Two miniature ball bearings sit one above the other on a stepped shaft in a flying toy. The lower one belongs to the body, the upper one to the propeller, and their outer rings turn opposite ways. A part is needed between them to carry the propeller's thrust.

- Datum: the lower bearing's top face. The upper bearing's bottom face lies at 0.5 mm.
- Lower bearing: inner ring 1.5 to 2.3 mm; outer ring from 3.4 to 4.
- Upper bearing: inner ring 2.0 to 2.6 mm; outer ring from 3.4 to 4.
- Shields: they close the gap between the rings of both bearings, turn with the outer rings and lie sunk 0.15 mm below the rings' faces.
- Shaft: 1.5 mm up to height 0.65, then a shoulder to 2.0 mm. The shoulder must be able to land on the part.
- Thrust: about 0.3 N, steady.
- The inner rings turn with the shaft.
- Yearly need: 500,000.

If the bearings met face to face, their outer rings would rub against each other. A flat washer 0.5 mm thick keeps them apart and passes the thrust from inner ring to inner ring.

Its outside is 3 mm: past the upper ring's 2.6 mm, yet 0.2 mm a side short of the outer rings. Its rim reaches over the shields, but these are sunk and stay 0.15 mm clear of it. The hole is 1.6 mm, so it slides over the 1.5 mm shaft, covers most of the lower inner ring and still stops the 2 mm shoulder.

At 0.3 N strength does not matter. Brass strip blanks cleanly, does not rust and keeps its thickness, which a soft plastic disc this thin might not. It is pierced and blanked in a progressive die.

The model, in CadQuery:

```python
"""Thrust washer."""

import cadquery as cq

WASHER_D, WASHER_HOLE, WASHER_T = 3, 1.6, 0.5

washer = (
    cq.Workplane("XY")
    .circle(WASHER_D / 2)
    .circle(WASHER_HOLE / 2)
    .extrude(WASHER_T)
)

result = washer
```
